Please design the dark face behind a toy robot's eye window. It hides the electronics, keeps stray light from the camera and holds two boards. Zero is the ledge it rests on; forward is positive.

- Surrounding ring: bore 35.4 mm; the ledge reaches in to 31.4 mm.
- Window: its foot, 32.4 to 35.3 mm across, stands on the mask at +1.5. It is cemented and has a gate mark under its outer edge.
- Light board: front face at -5, 2.4 mm holes 12 mm left and right of centre. Its middle opening is 17 mm wide and 25.2 mm high. Its LEDs shine forward round the mask.
- Camera: 4 g, board face at -13.5, 2.4 mm holes 9.2 mm above and below centre. Its 8 mm lens reaches +0.7.

There's no load beyond drops and the boards' weight. Yearly need: 100,000.

One moulding can do all three jobs, so both boards hang from the back of the mask. Black ABS, injection moulded, stops the light and holds thread-forming screws.

The rim is 35.3 mm across and 1.5 mm thick, which fills the space between ledge and window. Outside 33.4 mm its face drops 0.6 mm, so the window's cement and gate mark don't lift it. A small flat on the rim keeps the mask's own gate mark off the bore.

The lens passes through an 8.2 mm hole with 0.1 mm all round, so little light gets past it. The face steps down gently towards the hole.

Four bosses, 4.6 mm across at the tip, take 2.2 mm screws. Two end at -5 for the light board. The other two pass through that board's opening and end at -13.5 for the camera. Their holes stop about 1 mm or more short of the visible face, measured straight ahead. Slantwise, the light board's two leave only 0.65 mm at the foot of the step in that face, which still moulds over so short a stretch.

The model, in build123d:

```python
"""Camera mask. z runs forward along the eye's axis; the ledge, which is the brief's zero, lies at z = 42.5."""

import math
from build123d import *

DRAFT = 0.7  # degrees, on posts, ribs and cores
LEAD_IN = 0.3
FIT = 0.1  # play between mouldings that nest
GATE_SUNK = 0.6  # room for the vestige of a gate beside a close fit
SMALL_PILOT = 1.75
SMALL_BOSS = 4.6
RING_R = 20.2
RING_BORE_R = 17.8
RING_LEDGE_R = 15.6
MASK_SEAT = 42.5
WINDOW_SEAT = 44
WINDOW_LAND_R = 16.7  # the window stands on the mask up to here; the rebate outside takes its gate's vestige and the cement
EYE_BOARD_FACE = 37.5
EYE_SCREWS = [(-12, 0), (12, 0)]
CAMERA_FACE = 29
LENS_D = 8
CAMERA_SCREWS = [(0, -9.2), (0, 9.2)]


def sin(a):
    return math.sin(math.radians(a))


def cos(a):
    return math.cos(math.radians(a))


def tan(a):
    return math.tan(math.radians(a))


CUT = Mode.SUBTRACT


def discs(places, d, z0, z1, mode=Mode.ADD):
    with Locations(*[(x, y, (z0 + z1) / 2) for x, y in places]):
        Cylinder(d / 2, abs(z1 - z0), mode=mode)


def posts(places, d, root, tip, mode=Mode.ADD):
    """Drafted round posts or cores, d across at the tip."""
    wide = d / 2 + abs(tip - root) * tan(DRAFT)
    with Locations(*[(x, y, (root + tip) / 2) for x, y in places]):
        Cone(*((wide, d / 2) if tip > root else (d / 2, wide)), abs(tip - root), mode=mode)


def bores(places, d, mouth, end):
    """Straight holes with a lead-in at the mouth."""
    discs(places, d, mouth, end, CUT)
    way = math.copysign(1, end - mouth)
    with Locations(*[(x, y, mouth + way * LEAD_IN / 2) for x, y in places]):
        Cone(*(d / 2 + LEAD_IN, d / 2)[:: int(way)], LEAD_IN, mode=CUT)


def pilots(places, d, mouth, end):
    """Drafted holes for thread-forming screws, d across at the middle of the grip."""
    posts(places, d - 2 * (abs(end - mouth) - 2.5) * tan(DRAFT), mouth, end, CUT)
    bores(places, d, mouth, mouth + math.copysign(LEAD_IN, end - mouth))


def turned(*points, mode=Mode.ADD, sweep=360, start=0):
    """A profile of (radius, z) revolved about z, from start degrees on."""
    with BuildSketch(Plane((0, 0, 0), (cos(start), sin(start), 0), (sin(start), -cos(start), 0))) as profile:
        with BuildLine():
            Polyline(*points, close=True)
        make_face()
    revolve(profile.sketch, Axis.Z, sweep, mode=mode)


def gate_flat(r, z0, z1):
    """A flat on the +x side of a round rim, which keeps the gate's vestige off the seat"""
    with Locations((r - GATE_SUNK, 0, (z0 + z1) / 2)):
        Box(r, 2 * r, abs(z1 - z0), align=(Align.MIN, Align.CENTER, Align.CENTER), mode=CUT)


r, ledge, hole = RING_BORE_R - 0.15, RING_LEDGE_R - 0.5, LENS_D / 2 + FIT
with BuildPart() as mask:
    turned((r, MASK_SEAT), (r, WINDOW_SEAT), (ledge, WINDOW_SEAT), (11, WINDOW_SEAT - 0.5), (10.8, WINDOW_SEAT - 0.9), (7.6, WINDOW_SEAT - 0.9),
           (7.4, WINDOW_SEAT - 1.4), (hole, WINDOW_SEAT - 1.4), (hole, MASK_SEAT - 1.4), (8, MASK_SEAT - 1.4), (ledge, MASK_SEAT - 0.2), (ledge + FIT, MASK_SEAT))
    turned((WINDOW_LAND_R, WINDOW_SEAT), (WINDOW_LAND_R, WINDOW_SEAT - GATE_SUNK), (RING_R, WINDOW_SEAT - GATE_SUNK), (RING_R, WINDOW_SEAT), mode=CUT)
    gate_flat(r, MASK_SEAT, WINDOW_SEAT)
    posts(EYE_SCREWS, SMALL_BOSS, MASK_SEAT, EYE_BOARD_FACE)
    posts(CAMERA_SCREWS, SMALL_BOSS, MASK_SEAT, CAMERA_FACE)
    pilots(EYE_SCREWS, SMALL_PILOT, EYE_BOARD_FACE, MASK_SEAT + 0.05)
    pilots(CAMERA_SCREWS, SMALL_PILOT, CAMERA_FACE, MASK_SEAT - 1)

result = mask.part
```
